Job: hold the belly plate of a small quadcopter at its distance from the guard above, and surround the hot video unit that stands on that plate.

Datum: centre of the belly plate's top face, y to the rear.

- The guard's underside is at z 9.5. Four M2 screws run through at (±25.5, 0) and (0, ±25.5), each pulling with about 200 N.
- The guard meets the cradle there with round bosses 5.4 mm across and thin walls to both sides of them.
- The video unit is 32.5 × 30.5 mm with 2 mm corners, turned 45°. It needs cooling air.
- A USB-C plug, 12.35 × 6.5 mm, and a memory card go into the middle of one of its sides, the plug's centre at z 4.6, the card at z 6.9.
- A receiver holder hangs behind, from y 30 on.

Quantity: 1,500 a year.

Heat and a lasting clamp force rule out a soft plastic. Sintered PA12 bears both, and it forms the vents and undercut posts without tooling.

The cradle is a square frame 9.5 mm high, turned with the unit and 0.3 mm clear of it. Its walls are 1.65 and 2.65 mm thick, since the unit isn't square. At each screw a 6.2 mm post takes the load, which is at most 8 MPa at its lower end. Toward the top the posts flare to 10 mm, so that they also carry the guard's thin walls beside each boss. The rear flare is cut flat at y 29.7 to clear the receiver holder.

A port of 13 × 6.8 mm passes the plug and the card. All four walls have this port and four chevron slots, so air can reach the unit from any side. Screw holes are 2.4 mm, which allows for the process's tolerance.

CAD program (CadQuery, mm):

```python
"""Cradle."""

import math

import cadquery as cq

M2_PRINTED = 2.4
M2_HEAD_H = 2.0
COLUMN_R = 25.5
COLUMN_L = 12.0
COLUMN_SEAT = 1.0
COLUMNS = [(COLUMN_R, 0), (-COLUMN_R, 0), (0, -COLUMN_R), (0, COLUMN_R)]
BOTTOM_T = 1.5
INSIDE_H = 29.0
BOTTOM_Z = M2_HEAD_H
CRADLE_Z = BOTTOM_Z + BOTTOM_T
PLATE_Z = CRADLE_Z + INSIDE_H
COLUMN_Z = PLATE_Z - COLUMN_L
LIP_Z = COLUMN_Z + COLUMN_SEAT
DUCT_H = 8.5
DUCT_Z = LIP_Z - DUCT_H
VIDEO_L = 32.5
VIDEO_W = 30.5
VIDEO_CORNER = 2.0
CRADLE_H, CRADLE_HALF, CRADLE_PLAY = DUCT_Z - CRADLE_Z, 18.2, 0.3
POST_D, POST_FLARE_D, POST_FLARE_H, POST_LAND = 6.2, 10.0, 3.4, 0.6
VENT_PLACES, VENT_W, VENT_Z = (9.8, 12.4), 1.1, 4.8
PORT_W, PORT_H, PORT_CORNER = 13.0, 6.8, 2.2  # passes a USB Type-C plug, 12.35 x 6.5, and a microSD card
VIDEO_USB_Z = 4.6
HOLDER_Y = (30.0, 43.5)


def turned(points):
    """A solid of revolution about z through points (radius, z)."""
    return cq.Workplane("XZ").polyline(points).close().revolve(360, (0, 0), (0, 1))


cradle = (
    cq.Workplane("XY")
    .rect(2 * CRADLE_HALF, 2 * CRADLE_HALF)
    .extrude(CRADLE_H)
    .rotate((0, 0, 0), (0, 0, 1), 45)
)
posts = (
    cq.Workplane("XY")
    .polarArray(COLUMN_R - 2, 0, 360, 4)
    .slot2D(4 + POST_D, POST_D)
    .extrude(CRADLE_H)
)
cradle = (
    cradle.union(posts)
    .edges("|Z")
    .filter(lambda e: 20 < math.hypot(e.Center().x, e.Center().y) < COLUMN_R - 1)
    .fillet(2)
)

flare = turned([(0, 0), (0, -POST_FLARE_H), (POST_D / 2 - 0.2, -POST_FLARE_H), (POST_FLARE_D / 2, -POST_LAND), (POST_FLARE_D / 2, 0)])
for x, y in COLUMNS:
    cradle = cradle.union(flare.translate((x, y, CRADLE_H)))

video = (
    cq.Workplane("XY")
    .rect(VIDEO_L + 2 * CRADLE_PLAY, VIDEO_W + 2 * CRADLE_PLAY)
    .extrude(CRADLE_H)
    .edges("|Z")
    .fillet(VIDEO_CORNER)
    .rotate((0, 0, 0), (0, 0, 1), 45)
)
cradle = cradle.cut(video)
cradle = cradle.cut(cq.Workplane("XY").pushPoints(COLUMNS).circle(M2_PRINTED / 2).extrude(CRADLE_H))

# a flat that clears the receiver holder
cradle = cradle.cut(
    cq.Workplane("XY", origin=(0, HOLDER_Y[0] - CRADLE_PLAY, 0))
    .box(POST_FLARE_D, POST_FLARE_D, CRADLE_H, centered=(True, False, False))
)

# chevron vents and a port in all four walls; one port serves the video unit's socket and card
reach = CRADLE_HALF + 1
openings = (
    cq.Workplane("XY", origin=(0, 0, VIDEO_USB_Z))
    .box(PORT_W, 2 * reach, PORT_H)
    .edges("|Y")
    .fillet(PORT_CORNER)
)
for x in VENT_PLACES:
    for s in (-1, 1):
        back = [(s * (x - 1), VENT_Z - 2.4), (s * (x + 1), VENT_Z), (s * (x - 1), VENT_Z + 2.4)]
        front = [(u - s * VENT_W * 1.3, v) for u, v in back[::-1]]
        openings = openings.union(
            cq.Workplane("XZ", origin=(0, reach, 0)).polyline(back + front).close().extrude(2 * reach)
        )
for angle in (45, -45):
    cradle = cradle.cut(openings.rotate((0, 0, 0), (0, 0, 1), angle))

result = cradle
```
